- Trim strip under the overhanging top of a TV cabinet, along its right side. It also ties the side panel to the top.
- Datum: the top's front right corner. x runs inward, y runs back. All sizes in mm.
- Top: 15 thick MDF, flat underneath.
- Side panel: its upper edge lies 15 below the top's underside, at x 62 to 77 and y 75 to 227. It brings a cam bolt with 11 of thread at x 69.5, y 151, and 6 mm dowels at y 107 and 195 that stand out 10.
- Front trim: 15 deep, with a 10 × 10 bevel along its lower outer edge. Its outer corner is at x 6, y 6, and the two strips meet there at 45 degrees.
- A rear panel rises to the top from y 227.
- Load: 445 N pressing down on the top. Lifting the cabinet by its top pulls up to 165 N through this joint.
- Dry living room, dark-walnut look.
- 10,000 a year.

Two neighbours fix the visible edge: the strip must be 15 mm deep and carry the front trim's 10 mm bevel round the corner. That suits an MDF moulding wrapped in walnut paper, cut to length with one 45-degree mitre.

I make it 80 mm wide, so it reaches from x 6 to x 86 and covers the side panel's full thickness with 9 mm to spare. Its outer edge is 220 mm long and stops 1 mm short of the rear panel, so a long cut can't hold the joint open.

The bolt's pilot is 5 mm across and 12 deep, which leaves 3 mm under the top. The dowel holes are 11 deep. Two countersunk screws from below, on the strip's centreline, clamp it to the top while the glue sets. The glued area then shares the lifting load with them.

The model, in CadQuery:

```python
"""Side moulding right.

The origin is the outer front corner of its underside, at x 6, y 6 from the brief's datum.
Here x runs back, y inward and z up.
Places in the case are measured otherwise: x to the right from the cabinet's middle,
y back from the case's front, which lies 35 behind the top's front edge.
"""

import cadquery as cq

WIDTH = 1213
BOARD = 15  # MDF, over its walnut paper
OVERHANG = 35
REAR = 465  # depth of the case, whose front lies on y = 0
MOULD_INSET, MOULD_BEVEL = 6, 10
POST_W = 42
BAY_W, STILE_W = 463, 25
MOULD_W = 80
BOLT_PILOT = 5
BOLT_THREAD_L = 11
DOWEL_D = 6
SPARE = 1  # at the floor of a hole, and at sawn ends that must not bind
BITE = 10
SCREWS = {"Trim screw": (3.5, 25)}
SINK_D = 8
CLEAR = 0.5
SIDE_MID, SIDE_ENDS = (116,), (72, 160)  # y
SIDE_SCREWS = (70, 160)  # y
SIDE_X = WIDTH / 2 - OVERHANG - POST_W
DIVIDER_X = BAY_W / 2 + STILE_W
RUN = SIDE_X - DIVIDER_X
SIDE_REAR = REAR - RUN
MOULD_X, MOULD_Y = WIDTH / 2 - MOULD_INSET, MOULD_INSET - OVERHANG
MOULD_SECTION = [(0, BOARD), (0, MOULD_BEVEL), (MOULD_BEVEL, 0), (MOULD_W, 0), (MOULD_W, BOARD)]
SIDE_MOULD_L = SIDE_REAR - MOULD_Y - SPARE


def seats(x, ys):
    """Places in the case, as (y, x) points on the underside of the moulding."""
    return [(MOULD_X - x, y - MOULD_Y) for y in ys]


def on_side(ys):
    return seats(SIDE_X + BOARD / 2, ys)


moulding = cq.Workplane("YZ").polyline(MOULD_SECTION).close().extrude(SIDE_MOULD_L)

# Mitre at the front corner
mitre = (
    cq.Workplane("XY")
    .polyline([(0, 0), (MOULD_W, MOULD_W), (0, MOULD_W)])
    .close()
    .extrude(BOARD)
)
moulding = moulding.cut(mitre)

# Cam bolt and dowels of the side, bored from below
underside = cq.Workplane("YX")
moulding = (
    moulding.copyWorkplane(underside)
    .pushPoints(on_side(SIDE_MID))
    .hole(BOLT_PILOT, BOLT_THREAD_L + SPARE)
    .copyWorkplane(underside)
    .pushPoints(on_side(SIDE_ENDS))
    .hole(DOWEL_D, SPARE + BITE)
)

# Clearance holes for the countersunk screws into the top
screw_d = SCREWS["Trim screw"][0]
moulding = (
    moulding.copyWorkplane(cq.Workplane("YX", origin=(0, 0, screw_d - SINK_D / 2)))
    .pushPoints(seats(MOULD_X - MOULD_W / 2, SIDE_SCREWS))
    .cskHole(screw_d + CLEAR, SINK_D, 90)
)

result = moulding
```
